- Closes the top of a sealed plastic case that holds a mower cutting head's motor and drive card. Rain and wet clippings fall on it.
- Datum: centre of the case opening, x across, y along travel.
- Case flange: 86 x 112 mm, corners R10, round a 77 mm square opening. A soft seal on it is pressed to 1.2 mm.
- Bosses for 4.2 mm tapping screws at x ±30, y ±49.
- An M20 cable gland passes through the centre. Its thread is 8 mm long and its nut 5 mm thick.
- A lifting bracket shares the two screws at one end, either +y or -y. Its foot covers y 36.5 to 57.5, and a strap pulls it up with 22 N at y 113.
- 5,000 a year.

The cap has to press a seal evenly and take the pull of the lifting bracket. I use flat aluminium sheet, which does not creep under the seal as a plastic lid can.

The gland sets the thickness: 8 mm of thread less a 5 mm nut leaves 3 mm. The bracket levers on its inner edge, so its two screws share 22 x (113 - 36.5) / 12.5 = 135 N. That edge presses only about 2 mm inside the case opening, so the plate hardly bends.

The outline follows the flange, with R10 corners. The centre hole is 20.4 mm and the screw holes 4.8 mm, which leaves 0.6 mm of play for the moulded bosses. The pattern is symmetrical, so the bracket fits at either end.

At 5,000 a year a compound die pays. It pierces and blanks in one stroke, and the narrowest web, 4.6 mm at the screw holes, is wider than the sheet is thick.

CAD program (build123d, mm):

```python
"""Case cap."""

from functools import cache
from build123d import *

CAP, CAP_T, CAP_SCREWS = (86, 112), 3, (60, 98)


def corners_of(length, width):
    return [(x * length / 2, y * width / 2) for y in (-1, 1) for x in (-1, 1)]


def holes(diameter, places, depth=12):
    """Round holes at points or places, depth each way."""
    with Locations(*places):
        Cylinder(diameter / 2, 2 * depth, mode=Mode.SUBTRACT)


@cache
def make_case_cap():
    with BuildPart() as cap:
        with BuildSketch():
            RectangleRounded(*CAP, 10)
        extrude(amount=CAP_T)
        holes(20.4, [(0, 0)])
        holes(4.8, corners_of(*CAP_SCREWS))
    return cap.part


result = make_case_cap()
```
